Midway through a toy car's gear train, this stepped gear turns loose on the acetal output shaft, faster than the shaft itself. Its driver is a 9-tooth, module 0.5 pinion 11.25 mm away, four times as fast; on that same axis it drives a 28-tooth wheel at 1/1.75 of its own speed. The driver has a profile shift of +0.5 modules and a 2.93 mm tip radius, the 28-tooth wheel +0.6 and 7.85 mm. With heights from the housing's seam, the driver is toothed from -3.0 to +3.1 mm and the 28-tooth wheel lies from 3.2 to 5.0 mm. The shaft's journal tapers from 4.80 mm at +5.4, where a gear on the shaft begins, to 4.66 mm at -1.3. A fixed boss ends at -1.4 mm, crown teeth pass at -1.85 mm, and the housing leaves a 9.8 mm radius. It carries at most 16 N mm, with the motor stalled, and turns at up to 420 rpm, greased. Plan for 100,000 a year.

Four times 9 gives 36 teeth for the large wheel, and 28 / 1.75 gives 16 for the small one. The large wheel has a 9.48 mm tip radius and fits the housing's 9.8 mm. I mould both in one piece of acetal. The shaft is acetal too, a pair that wears and squeaks when dry, so the bore needs its grease.

At 16 N mm the small wheel's teeth carry 16 / 4 = 4 N. These teeth are 1.3 mm long and only 0.72 mm thick at the root, which brings the form factor down to about 0.16. Over the 1.8 mm of mesh that is 4 / (1.8 x 0.5 x 0.16) = 28 MPa, under half of the 60 MPa or so at which acetal yields.

The bore follows the journal's taper with 0.2 mm of play, so the gear is held evenly along its length and the core pin still draws out. The gear fills the space between boss and shaft gear with 0.1 mm left at each end.

Its back passes only 0.55 mm from the crown teeth. The moulding gate therefore sits in a well 0.5 mm deep, where its stub cannot touch them.

The model, in CadQuery:

```python
"""Second gear."""

import math
import cadquery as cq

DRAFT = 1
FINE_DRAFT = 0.6
MODULE = 0.5
PRESSURE_ANGLE = 20
BACKLASH = 0.1
SECOND_WHEEL, SECOND_PINION = (36, -0.4, 1.35, 1.15), (16, 0.05, 1.15, 1.45)
RUN_PLAY = 0.2
END_PLAY = 0.1
LEAD_IN = 0.3
SECOND_BACK, SECOND_W = -1.3, 2
GATE_WELL_AT, GATE_WELL_D, GATE_WELL_DEPTH = 5.5, 2.4, 0.5  # the second gear's gate is sunk, clear of the crown's teeth
OUTPUT_BACK = 5.4
JOURNAL_D = 4.8


def polar(radius, angle):
    return radius * math.cos(math.radians(angle)), radius * math.sin(math.radians(angle))


def lean(height, draft=DRAFT):
    return height * math.tan(math.radians(draft))


def bore(diameter, start, end, draft=0.0):
    """A hole along z that opens at start, with a lead-in there; with draft it has its diameter half way down."""
    way, r, taper = math.copysign(1, end - start), diameter / 2, lean(abs(end - start) / 2, draft)
    return (
        cq.Workplane("XZ")
        .polyline([(0, start), (r + taper + LEAD_IN, start), (r + taper, start + way * LEAD_IN), (r - taper, end), (0, end)])
        .close()
        .revolve(360, (0, 0), (0, 1))
    )


def journal_radius(z):
    return JOURNAL_D / 2 - lean(OUTPUT_BACK - z, FINE_DRAFT)


def tip_radius(gear):
    return MODULE * (gear[0] / 2 + gear[1] + gear[2])


def root_radius(gear):
    return MODULE * (gear[0] / 2 + gear[1] - gear[3])


def base_radius(gear):
    return MODULE * gear[0] / 2 * math.cos(math.radians(PRESSURE_ANGLE))


def half_tooth(gear, radius):
    """Half the angle that an involute tooth covers at this radius, in degrees."""
    teeth, shift = gear[:2]
    involute, pressure = lambda a: math.tan(a) - a, math.radians(PRESSURE_ANGLE)
    thickness = MODULE * (math.pi / 2 + 2 * shift * math.tan(pressure)) - BACKLASH / 2
    return math.degrees(thickness / (MODULE * teeth) + involute(pressure) - involute(math.acos(min(base_radius(gear) / radius, 1))))


def spur(gear, z, phase=0.0):
    """The outline of a spur gear at height z. Phase 0 puts a tooth on +x, 0.5 a gap."""
    step, root, tip = 360 / gear[0], root_radius(gear), tip_radius(gear)
    foot = max(base_radius(gear), root)
    middle = foot + 0.4 * (tip - foot)
    outline = cq.Workplane("XY", origin=(0, 0, z))
    for k in range(gear[0]):
        at = (k + phase) * step
        flank = lambda r, way: polar(r, at + way * half_tooth(gear, r))
        outline = outline.lineTo(*flank(root, -1)) if k else outline.moveTo(*flank(root, -1))
        if foot > root:
            outline = outline.lineTo(*flank(foot, -1))
        outline = (
            outline.threePointArc(flank(middle, -1), flank(tip, -1))
            .lineTo(*flank(tip, 1))
            .threePointArc(flank(middle, 1), flank(foot, 1))
        )
        if foot > root:
            outline = outline.lineTo(*flank(root, 1))
    return outline.close()


top = OUTPUT_BACK - END_PLAY
large = spur(SECOND_WHEEL, SECOND_BACK).extrude(SECOND_W)
small = spur(SECOND_PINION, SECOND_BACK + SECOND_W).extrude(top - SECOND_BACK - SECOND_W)
seat = bore(2 * journal_radius((top + SECOND_BACK) / 2) + RUN_PLAY, top, SECOND_BACK, FINE_DRAFT)  # it follows the journal's draft
gate_well = cq.Workplane(
    obj=cq.Solid.makeCone(
        GATE_WELL_D / 2, GATE_WELL_D / 2 - LEAD_IN, GATE_WELL_DEPTH, pnt=cq.Vector(0, GATE_WELL_AT, SECOND_BACK), dir=cq.Vector(0, 0, 1)
    )
)

result = large.union(small).cut(seat).cut(gate_well)
```
